Between the piston and the rod's shoulder of a 20 mm air cylinder goes one small part with two jobs: it keeps a ring magnet on the piston, and it backs the urethane ring that ends the stroke.

- Rod: 9 mm shoulder in front, then a 6.47 mm pilot 4 mm long. At least 2 mm of the pilot must be left to centre the piston.
- Piston side: a 10.9 mm hub, its end chamfered by 0.3 mm, with the magnet round it, 19 mm outside.
- Front side: the urethane ring, 9 mm inside and 16 mm outside. Its stop presses on it out to 15 mm, with an estimated 900 N at most.
- The part must not touch the 20 mm bore.
- Greased, in compressed air.
- Quantity: 8,000 a year.

A plain disc does both jobs. The pilot is 4 mm long and the piston needs 2 mm of it, so the disc is 2 mm thick. That is enough: inside its chamfer the hub backs it out to 10.3 mm and the stop presses out to 15 mm, so the blow acts on an overhang of only about 2.4 mm.

At 19.5 mm across it covers the magnet fully and still clears the bore by 0.25 mm all round. The 6.6 mm hole slips over the pilot, which keeps the disc central, and the rod's shoulder clamps it.

It is turned from 6061 bar and faced on both sides, because both faces lie in the clamped stack and set the piston square to the rod. One rim is chamfered.

The part in CadQuery (millimetres):

```python
"""Piston plate."""

import cadquery as cq

LEAD_IN = 0.3
PISTON_SOCKET = 6.5           # centres the piston on the rod's pilot
PISTON_PLATE_D, PISTON_PLATE_T, PISTON_PLATE_HOLE = 19.5, 2, PISTON_SOCKET + 0.1

plate = (
    cq.Workplane("XY")
    .circle(PISTON_PLATE_D / 2)
    .circle(PISTON_PLATE_HOLE / 2)
    .extrude(PISTON_PLATE_T)
    .faces(">Z")
    .edges()
    .chamfer(LEAD_IN)
)

result = plate
```
